Under a drone's belly, the landing gear's tubes lie in half-round seats, each tube in a rubber bush 12 mm across and 10 mm long between its flanges. This part closes a seat from below: measured from the tube's axis, the seat ends level with the axis and has two M3 threaded inserts, 9.5 mm to either side. When the aircraft comes down on one skid, the tube levers on the near seat and pulls down at the far one with up to 190 N. Mud and rain reach it, and 2,000 are needed a year.

The job is a short bridge over a soft bush. Its shape is the same all along the tube, so I laser-cut the profile from 10 mm aluminium 6061-T6 plate, which gives the width between the bush's flanges without further work. Then two 3.4 mm holes are drilled across, and the part is tumbled and anodised.

The half-round has a radius of 5.7 mm for a bush of 6 mm, so the rubber is squeezed by 0.3 mm and grips the tube without rattling. The block is 27 mm wide, to hold the screw heads, and 7.3 mm high.

Under the bush 1.6 mm of metal remains. The rubber spreads the 190 N over the half-round, which gives about 630 N mm between the screws; on a section of 10 x 1.6 mm that is about 150 MPa, under the alloy's yield. The lower corners are rounded by 1 mm.

CAD program (CadQuery, mm):

```python
"""Leg clamp."""

import cadquery as cq

M3_CLEAR = 3.4
CLAMP_L = 10
CLAMP_W = 27
CLAMP_H = 7.3
CLAMP_EDGE = 1
CLAMP_SCREW_Y = 9.5
BUSH_D = 12
BUSH_SQUEEZE = 0.3


def clamp_section():
    """The lower half of a tube clamp, drawn upside down: the tube's axis lies at the origin, the block above it."""
    return (
        cq.Sketch()
        .push([(0, CLAMP_H / 2)])
        .rect(CLAMP_W, CLAMP_H)
        .reset()
        .vertices(">Y")
        .fillet(CLAMP_EDGE)
        .reset()
        .circle(BUSH_D / 2 - BUSH_SQUEEZE, mode="s")
    )


clamp = (
    cq.Workplane("YZ")
    .workplane(offset=-CLAMP_L / 2)
    .placeSketch(clamp_section())
    .extrude(CLAMP_L)
    .faces(">Z")
    .workplane(origin=(0, 0, 0))
    .pushPoints([(0, CLAMP_SCREW_Y), (0, -CLAMP_SCREW_Y)])
    .hole(M3_CLEAR)
)

result = clamp
```
